- Top level of an instrument stack: holds the solvent bottles and catches what they spill. One per machine, 50 a year.
- Two glass bottles, 128 across and 278 high, 2 L each, and a rinse bottle 76 across. If everything in the glass bottles runs out, 4 L must stay in the tray with all three standing in it.
- Below is a flat-topped case, 370 wide and 420 deep over its fascia. Four stick-on rubber feet, 30 across, go under the tray at 135 to either side of the middle, 290 apart front to back.
- The tray may not reach beyond that outline. The operator lifts bottles out over the front, so keep that below 120.
- Steel bars, 3 mm square, are available to close the corners by welding.
- Methanol, acetonitrile, water.

The spill sets the tight height. Inside, the tray is 367.6 x 405.6 mm, and the three bottles take up 0.03 m² of that. A tight wall of 36 mm, 34.8 above the floor's surface, then keeps 4.1 L. Only up to there do the corners need sealing, so the folds stop 3 mm short of each corner and leave a square for a welded bar. Above 36 mm the corners may stay open as narrow seams.

The walls go on to 96 mm, so a pushed bottle can't slide off the stack. From 70 mm up the front leans back by 14 mm.

The floor has no hole, as the feet are glued on. I use 1.21 mm DC01, laser-cut and folded: it welds easily, and paint protects it. At 370 x 408 mm the tray stays within the outline of the case below.

CAD program (FreeCAD, mm):

```python
"""Bottle tray. Its floor has no hole, and a bar is welded into each corner."""

import math

import FreeCAD as App
import Part
from FreeCAD import Vector

THIN = 1.21
BEND_R = 1.5
SEAM = 0.2  # gap at a folded corner


def about(middle, size):
    return middle - size / 2, middle + size / 2


TRAY_CORNER = 3
CASE_W = 370
CASE_BACK = 420
BOTTLE_TRAY, BOTTLE_TRAY_H, BOTTLE_TRAY_KNEE, BOTTLE_TRAY_LEAN = (about(0, CASE_W), (12, CASE_BACK)), 96, 70, 14
BOTTLE_TRAY_TIGHT = 36
WAY = {"x": Vector(1, 0, 0), "y": Vector(0, 1, 0)}


def across(axis, level, a, b):
    return Vector(level, a, b) if axis == "x" else Vector(a, level, b)


def prism(axis, span, corners):
    """Extrudes an outline of corners (a, b) or (a, b, radius)."""
    points = [across(axis, span[0], c[0], c[1]) for c in corners]
    bends = []
    for i, (p, c) in enumerate(zip(points, corners)):
        r = c[2] if len(c) > 2 else 0
        if r:
            u = (points[i - 1] - p).normalize()
            v = (points[(i + 1) % len(points)] - p).normalize()
            half = u.getAngle(v) / 2
            reach = r / math.tan(half)
            middle = p + (u + v).normalize() * (r / math.sin(half) - r)
            bends.append((p + u * reach, middle, p + v * reach))
        else:
            bends.append((p, None, p))
    edges = []
    for i, (start, middle, end) in enumerate(bends):
        edges.append(Part.LineSegment(bends[i - 1][2], start).toShape())
        if middle is not None:
            edges.append(Part.Arc(start, middle, end).toShape())
    return Part.Face(Part.Wire(edges)).extrude(WAY[axis] * (span[1] - span[0]))


def folded(axis, span, line, t):
    """Sheet of thickness t that lies to the left of a line, bent at its corners."""
    points, r = [Vector(a, b, 0) for a, b in line], BEND_R
    ways = [(b - a).normalize() for a, b in zip(points, points[1:])]
    near, far = [], []
    for p, before, after in zip(points, [ways[0], *ways], [*ways, ways[-1]]):
        turn = before.cross(after).z
        q = p + Vector(-before.y - after.y, before.x + after.x, 0) * (t / (1 + before.dot(after)))
        radii = (0, 0) if abs(turn) < 1e-6 else (r + t, r) if turn > 0 else (r, r + t)
        near.append((p.x, p.y, radii[0]))
        far.append((q.x, q.y, radii[1]))
    return prism(axis, span, near + far[::-1])


def inset(span, by):
    return span[0] + by, span[1] - by


t, (x, y), h, low = THIN, BOTTLE_TRAY, BOTTLE_TRAY_H, BOTTLE_TRAY_TIGHT
lip = y[0] + BOTTLE_TRAY_LEAN
tray = [
    folded("x", inset(x, TRAY_CORNER), [(y[0], low), (y[0], 0), (y[1], 0), (y[1], low)], t),
    folded("x", x, [(lip, h), (y[0], BOTTLE_TRAY_KNEE), (y[0], low)], t),
    folded("y", inset(y, TRAY_CORNER), [(x[0], low), (x[0], 0), (x[1], 0), (x[1], low)], t),
]
for span in ((x[0], x[0] + t), (x[1] - t, x[1])):
    tray.append(prism("x", span, [(y[0] + t + SEAM, low), (y[1] - t - SEAM, low), (y[1] - t - SEAM, h), (lip + 2.2, h), (y[0] + t + SEAM, BOTTLE_TRAY_KNEE - 1.2)]))
tray.append(Part.makeBox(CASE_W, t, h - low, Vector(x[0], y[1] - t, low)))

result = tray[0].multiFuse(tray[1:]).removeSplitter()
Part.show(result)
```
